A steel window door slides up and down behind the front of a laser hood. We need the upright guide for its edges, one at each side, and would like a single part for left and right. That makes 400 a year.

- Door: 4 mm thick, 599.4 mm wide, 590 mm high. It rises 420 mm, and the guides should also stop it at both ends.
- The front sheet is 2 mm thick, with an opening 580 mm wide. The door's middle plane runs 47 mm behind the sheet's inner face.
- Between the hood's lower edge and its roof there is 1,035 mm of height.
- Near its lower end, one guide carries the foot of the door's 60 N gas spring, and the other the safety switch. Both units sit on the guide's rear face with two M4 screws, 22 mm apart, one above the other.

Stray laser light must not get past the door's edges. Spatter and metal dust are about.

The guide is a solid bar of 25 x 55 mm, 1,026 mm long. Its depth spans from the front sheet to just behind the door, so no brackets are needed.

**Groove.** It is 5 mm wide for the 4 mm door and 10 mm deep. The door's edge stands 9.7 mm inside, and light finds no straight way round it. The groove is 1,012 mm long and closed at both ends: 590 for the door, 420 for its travel and 2 for the groove's round ends. The bar itself is the stop.

**Left and right.** The groove is centred along the bar, and the M4 threads for spring or switch are repeated at both ends. Turned end for end, the same piece fits the other side. These threads pass 0.5 mm behind the groove's floor, so it can't be cut deeper.

**Fixing.** Two M5 screws come through the front sheet.

Aluminium flat bar is sawn to length, then grooved and tapped on the mill. The loads are small, and the long groove cuts quickly. Powder coating finishes it.

CAD program (build123d, mm):

```python
"""Door guide."""

from collections import namedtuple
from build123d import *

Screws = namedtuple("Screws", "kind d length way points")
BUTTON = "Button screw"
TAPPING = "Tapping screw"
BACK = (0, 1, 0)
FRONT = (0, -1, 0)


def both(half, middle=0):
    return (middle - half, middle + half)


def grid(xs, ys, zs=0):
    xs, ys, zs = [v if isinstance(v, (list, tuple)) else [v] for v in (xs, ys, zs)]
    return [(x, y, z) for x in xs for y in ys for z in zs]


def facing(way, *points):
    """Places at the points, each with its z along the way."""
    return [Plane(point, z_dir=way).location for point in points]


SHEET = 2
G_EIGHTH, G_QUARTER, G_HALF = 9.73, 13.16, 20.96  # ISO 228
ST = 4.8
ST_PILOT = 4
GLAND_D = 20  # cable gland M20 x 1.5
PITCH = {4: 0.7, ST: 1.6, 5: 0.8, 6: 1, 8: 1.25, 10: 1.5, 12: 1.75, 16: 2, GLAND_D: 1.5, 30: 3.5, G_EIGHTH: 0.907, G_QUARTER: 1.337, G_HALF: 1.814}
HOOD_Y = (-750, 690)
GUIDE = (25, 55)
GROOVE = 10
DOOR_T = 4
DOOR_Y = -701
DOOR_H = 590
DOOR_LIFT = 420
GUIDE_L = DOOR_H + DOOR_LIFT + 16
GROOVE_Y, GROOVE_W, GROOVE_L = DOOR_Y - HOOD_Y[0] - SHEET, DOOR_T + 1, DOOR_H + DOOR_LIFT + 2
GUIDE_SCREWS = Screws(BUTTON, 5, 12, FRONT, grid(GUIDE[0] / 2, -SHEET, both(470)))
TAB_T = 4
GUIDE_TAB_SCREWS = Screws(BUTTON, 4, 12, BACK, grid(GUIDE[0] / 2, GUIDE[1] + TAB_T, both(11, -470)))
CUT = Mode.SUBTRACT
LOW = (Align.CENTER, Align.CENTER, Align.MIN)


def block(xs, ys, zs, mode=Mode.ADD):
    """A box between two values on each axis."""
    with Locations((min(xs), min(ys), min(zs))):
        Box(*(abs(b - a) for a, b in (xs, ys, zs)), align=Align.MIN, mode=mode)


def disc(diameter, z0, z1, at=((0, 0),), mode=Mode.ADD):
    """A cylinder from z0 to z1 at each place."""
    with Locations(*at), Locations((0, 0, min(z0, z1))):
        Cylinder(diameter / 2, abs(z1 - z0), align=LOW, mode=mode)


def bore(diameter, z0, z1, at=((0, 0),)):
    disc(diameter, z0, z1, at, CUT)


def prism(sketch, axis, start, end, mode=Mode.ADD):
    """Extrudes a sketch in (y, z) along X, in (x, z) along Y, or in (x, y) along Z."""
    low, high = sorted((start, end))
    plane = {"X": Plane.YZ.offset(low), "Y": Plane.XZ.offset(-high), "Z": Plane.XY.offset(low)}[axis]
    extrude(plane * sketch, high - low, dir=plane.z_dir, mode=mode)


def seats(screws, place=Location()):
    return [place * seat for seat in facing(screws.way, *screws.points)]


def tap(screws, place=Location(), past=None):
    """Tapped or pilot holes, to three pitches past the screws' tips if not given."""
    bore(ST_PILOT if screws.kind == TAPPING else screws.d, -screws.length - (past or 3 * PITCH[screws.d]), 0, seats(screws, place))


def key_outline(width, length, middle=0):
    with BuildSketch() as sketch:
        with Locations((0, middle)):
            SlotOverall(length, width, rotation=90)
    return sketch.sketch


with BuildPart() as guide:
    block((0, GUIDE[0]), (0, GUIDE[1]), both(GUIDE_L / 2))
    prism(Pos(GROOVE_Y, 0) * key_outline(GROOVE_W, GROOVE_L), "X", 0, GROOVE, CUT)  # its ends stop the door
    tap(GUIDE_SCREWS)
    for s in (-1, 1):  # both ends alike, so that one guide serves left and right
        tap(GUIDE_TAB_SCREWS._replace(points=[(x, y, s * z) for x, y, z in GUIDE_TAB_SCREWS.points]))

result = guide.part
```
